Turned by finger and thumb at up to 0.5 N·m, this part closes the clamp that holds a coffee flask's neck. It runs on an M8 x 1.25 arm whose thread ends 53 mm from the neck's axis, and it spreads two tails whose seats form a cone of 18 degrees a side, 10.6 mm across at 38 mm from that axis and 13.2 mm at 42 mm, where the tails end. The tails' hinge ears lie above and below the arm and reach out to 33.5 mm from the neck's axis. Backing off three turns must free the neck, a slightly thinner neck should still be gripped, and nothing else comes within 25 mm of the arm's centreline there; it's a visible kitchen part, 50,000 a year.

One turned piece does both jobs: a knurled flange for the fingers and a cone for the tails. I choose free-cutting brass C360, which machines fast and runs well on a steel thread, and chrome the outside.

The cone matches the seats' slope and overruns them at both ends, from 8.6 mm across at the tip to 14.2 mm at the flange over 8.5 mm. When the clamp is shut the flange stands 1.5 mm behind the tails and the cone's tip 1.5 mm short of the hinge ears, which is the reserve for a thinner neck.

The flange is 28 mm across and 4 mm thick, so 0.5 N·m takes 0.5 / 0.014 = 36 N at the rim. A straight knurl of 72 grooves gives the grip. Closed, its outer face is 47.5 mm from the neck's axis, which leaves 5.5 mm of thread, or 4.4 turns, for the three that are needed. The thread runs the full 12.5 mm.

The model, in CadQuery:

```python
"""Thumb nut.

The origin is on the arm's centreline, at the flange's inner face: 43.5 mm from the neck's axis when the clamp is shut.
+Z points along the arm toward the neck.
"""

import math
import cadquery as cq

ROD_D = 8
EDGE = 0.5
THUMB_D = 28
THUMB_H = 4
KNURLS = 72
CONE_L, CONE_ROOT_D, CONE_TIP_D = 8.5, 14.2, 8.6  # it spreads the tails and so shuts the jaws

nut = cq.Workplane("XY").circle(THUMB_D / 2).extrude(-THUMB_H).edges("%CIRCLE").chamfer(EDGE)

# straight knurl
knurl = (
    cq.Workplane("XY")
    .polarArray(THUMB_D / 2, 0, 360, KNURLS)
    .polygon(4, 0.4 * math.sqrt(2))
    .extrude(-THUMB_H)
)

cone = (
    cq.Workplane("XZ")
    .polyline([(0, 0), (CONE_ROOT_D / 2, 0), (CONE_TIP_D / 2, CONE_L), (0, CONE_L)])
    .close()
    .revolve(360, (0, 0), (0, 1))
)

result = nut.cut(knurl).union(cone).faces(">Z").workplane(origin=(0, 0, 0)).hole(ROD_D)
```
